Set and hold the belt tension at one end of a tip roller's axle on a robot's track arm. The axle slides in a slot along the arm, clamped by an M6 flanged screw. A fixed 6 mm pin stands 23.9 mm behind the axle's normal position. The part must shift the axle up to 2 mm outward against 150 N, keep it there when a blow loosens the clamp, and let it come 12 mm back for a belt change. On one side only 8 mm is free between the arm and a running belt, and the screw's 3.3 mm head needs its share. Mud, salt and frost are normal. The yearly need is 320.

A snail cam turning on the axle's own screw and resting on the pin gives fine adjustment and a solid stop in one flat piece. Laser-cut 2 mm stainless steel suits the narrow gap and the salt.

The working edge is a half circle of 21 mm radius whose centre lies 2 mm off the 6.1 mm hole. Its reach therefore runs from 19 to 23 mm and moves the axle about 2 mm either way. The slope against the pin is at most 2 / 21 = 0.095, less than the friction of steel on steel, so belt pull can't turn the cam back.

From the high point the outline drops to 8 mm radius and climbs again in a second arc. Turned to the low side, it lets the axle come back the full 12 mm. A 4 mm hole off centre takes a pin spanner.

The model, in CadQuery:

```python
"""Tension cam. Set to the belt's own length, it meets its pin on +x."""

import cadquery as cq

TAKE_UP = 2
CAM_T, CAM_BORE = 2, 6.1  # a snail cam on each end of the tip axle sets the tension, and stands against a pin so that no blow drives the axle back
CAM_R, CAM_LOW_R = 21, 8  # its working arc lies TAKE_UP off centre, and so locks itself; a second arc falls to the low radius
CAM_PEG_AT, CAM_PEG_D = (13, 4), 4  # for a pin spanner

high, middle = CAM_R + TAKE_UP, CAM_R - TAKE_UP
cam = (
    cq.Workplane("XY")
    .moveTo(0, -middle)
    .threePointArc((CAM_R, TAKE_UP), (0, high))
    .lineTo(0, CAM_LOW_R)
    .threePointArc((-(CAM_LOW_R + middle) / 2, (CAM_LOW_R - middle) / 2), (0, -middle))
    .close()
    .extrude(CAM_T)
    .faces(">Z")
    .workplane(origin=(0, 0, 0))
    .hole(CAM_BORE)
    .pushPoints([CAM_PEG_AT])
    .hole(CAM_PEG_D)
)

result = cam
```
